The castor beam of a transfer cart rocks 2.5 degrees each way on two lengthways pins, and this hub joins the beam to one pin. It passes squarely through a tube 80 mm wide and 100 mm high with 10 mm walls; the datum is the middle of that width. Plates of the frame stand 160 mm before and behind it. At each end the hub carries a bronze bush, 42 mm outside and 40 mm long, whose 3.5 mm flange lies on the hub's end face and needs 2 mm of play to the plate. One bush can take 19 kN upward or downward. The bushes are greased from below, through an M8 x 1 nipple that must be reachable beside the tube. Dirt and splashes come off the floor. Plan on 200 a year.

Flanges and play take 5.5 mm at each end of the 320 mm between the plates, so the hub is 309 mm long. It sticks out far beyond the 80 mm tube, and bending there sets its diameter. From the middle of a bush to the tube's side is 94.5 mm: 19 kN x 94.5 mm = 1.8 kN m. At 65 mm outside and 42 mm inside it has 22.3 cm³, so the stress is 81 MPa, which weldable S235 bears.

It is turned from thick tube. The bore runs straight through at 42 mm, so both bush seats can be reamed in one pass after the hub is welded in, and weld distortion doesn't put them out of line. The model shows the finished bore; before welding it is turned to 41.5 mm only, which leaves the reamer metal to cut.

The nipple's thread is 100 mm from the middle: 60 mm clear of the tube's side, and 14.5 mm short of the bush, so grease fills the room between the bushes. A 16 mm spot face gives it a flat seat.

The model, in CadQuery:

```python
"""Pivot hub. The nipple in its underside fills the room between the bushes with grease.

z runs along the hub from one end, so the middle of the tube's width lies at PIVOT_HUB_L / 2; -y is down.
"""

import cadquery as cq

LEAD_IN = 0.5
AXLE_BEAM_W = 80
AXLE_BEAM_Y = 990
BEAM_FACE = AXLE_BEAM_Y + AXLE_BEAM_W / 2
WHEELBASE = 2200
CASTOR_Y = WHEELBASE - AXLE_BEAM_Y
REACH = CASTOR_Y - BEAM_FACE
CHEEK_T = 20
CHEEK_GAP = 2 * (REACH - CHEEK_T)
PIVOT_HUB_D = 65
BUSH_D = 42
BUSH_FLANGE = (54, 3.5)
NIPPLE_AT = 100
HUB_PLAY = 2  # at each flange, so that the bushes don't wedge between the frame's plates when a step in the floor tips the beam
PIVOT_HUB_L = CHEEK_GAP - 2 * (BUSH_FLANGE[1] + HUB_PLAY)


def half_section(points):
    """Half of a turned shape, as (radius, z)."""
    return cq.Workplane("XZ").polyline(points).close()


def sleeve_outline(outer, bore, length, lead=LEAD_IN):
    a, b = bore / 2, outer / 2
    return [(a + lead, 0), (b - lead, 0), (b, lead), (b, length - lead), (b - lead, length), (a + lead, length), (a, length - lead), (a, lead)]


NIPPLE_SEAT, NIPPLE_SPOT, NIPPLE_Z = PIVOT_HUB_D / 2 - 1.5, 16, PIVOT_HUB_L / 2 + NIPPLE_AT

hub = half_section(sleeve_outline(PIVOT_HUB_D, BUSH_D, PIVOT_HUB_L)).revolve(360, (0, 0, 0), (0, 1, 0))
seat = cq.Workplane("XZ", origin=(0, -NIPPLE_SEAT, NIPPLE_Z))
hub = hub.cut(seat.circle(NIPPLE_SPOT / 2).extrude(NIPPLE_SPOT))
hub = hub.cut(seat.circle(8 / 2).extrude(-NIPPLE_SEAT))  # M8 x 1

result = hub
```
